A cast tooth adapter is welded to the end of a 50 mm thick finger on a rock grapple. Prying sideways tries to break that joint, so it needs a stiffener on each flank.
- Datum: centre of the joint face.
- The adapter's heel is 70 mm wide and 58 mm high, so it stands 10 mm past the finger on each flank.
- The finger is 62 mm deep at the joint and widens to about 95 mm some 150 mm away, curving gently.
- The tooth's tip is 210 mm from the joint, with up to 10 kN sideways: 2.1 kN m at the joint.
- Teeth of the opposite jaw pass 46 mm from the finger's middle plane.
- Stones scrape along it.
- Yearly need: 1,800.

The adapter is wider than the finger, so a plate laid on the finger's flank can butt against the adapter's heel and take the side moment at a longer lever. Two plates 12 mm thick sit 62 mm apart, middle to middle. If they took all 2.1 kN m, each would carry 34 kN.

The plate is cut from 450 HB wear steel, since stones rub on it. It reaches 37 mm from the middle plane, inside the 46 mm allowed.

The edge at the heel is 52 mm long, 3 mm short of the heel at each end for the weld. From there two fingers run up the flank and end about 130 mm and 62 mm from the heel. Their ends fall on different sections of the tine. Together they are about 33 mm wide, so 34 kN gives 86 MPa. Rounded corners let the weld run round them. The tine's back leans in by 8 degrees from the joint, and the short finger's outer edge leans in with it, which leaves 5 mm of flank all along that edge. With its end 6 mm further out, the edge would stand nearly square to the heel: the flank beside it would shrink from 5 mm to nothing, and the corner would hang 0.5 mm over the back, where no fillet weld fits.

The model, in CadQuery:

```python
"""Tine rib, drawn flat in the jaw's side view.

The origin is the jaw's pivot, with the tooth's tip 850 straight below it; the centre of the joint face lies at (160.9, -715.0).
"""

import math
import cadquery as cq

ARM_LENGTH = 850
TINE_RIB_T = 12
TINE_RIB = [(180, -658, 60), (214, -580, 6), (229, -586, 6), (192, -668, 70), (163, -699, 4), (171, -710, 4), (208, -675, 6), (219, -688, 6)]  # the short finger's outer edge stays 5 inside the tine's back, for the weld
TOOTH_ANGLE = 40
TOOTH_L = 180
ADAPTER_L, ADAPTER_HEEL = 30, (70, 58)


def polar(radius, angle, centre=(0, 0)):
    return (centre[0] + radius * math.cos(math.radians(angle)), centre[1] + radius * math.sin(math.radians(angle)))


def outline(*corners):
    """A closed outline through corners (x, y), or (x, y, radius) where the corner is rounded; the first corner is sharp."""
    points = [cq.Vector(c[0], c[1]) for c in corners]
    profile = cq.Workplane("XY").moveTo(points[0].x, points[0].y)
    for k, corner in enumerate(corners[1:], start=1):
        here = points[k]
        if len(corner) == 2:
            profile = profile.lineTo(here.x, here.y)
            continue
        back, ahead = (points[k - 1] - here).normalized(), (points[(k + 1) % len(points)] - here).normalized()
        half = back.getAngle(ahead) / 2
        leg, rise = corner[2] / math.tan(half), corner[2] / math.sin(half) - corner[2]
        start, middle, end = here + back * leg, here + (back + ahead).normalized() * rise, here + ahead * leg
        profile = profile.lineTo(start.x, start.y).threePointArc((middle.x, middle.y), (end.x, end.y))
    return profile.close()


TIP = (0, -ARM_LENGTH)
MOUTH = polar(TOOTH_L, TOOTH_ANGLE, TIP)
HEEL = polar(ADAPTER_L, TOOTH_ANGLE, MOUTH)

inner, outer = (polar(ADAPTER_HEEL[1] / 2 - 3, TOOTH_ANGLE + turn, HEEL) for turn in (90, -90))

result = outline(inner, *TINE_RIB, outer).extrude(TINE_RIB_T)
```
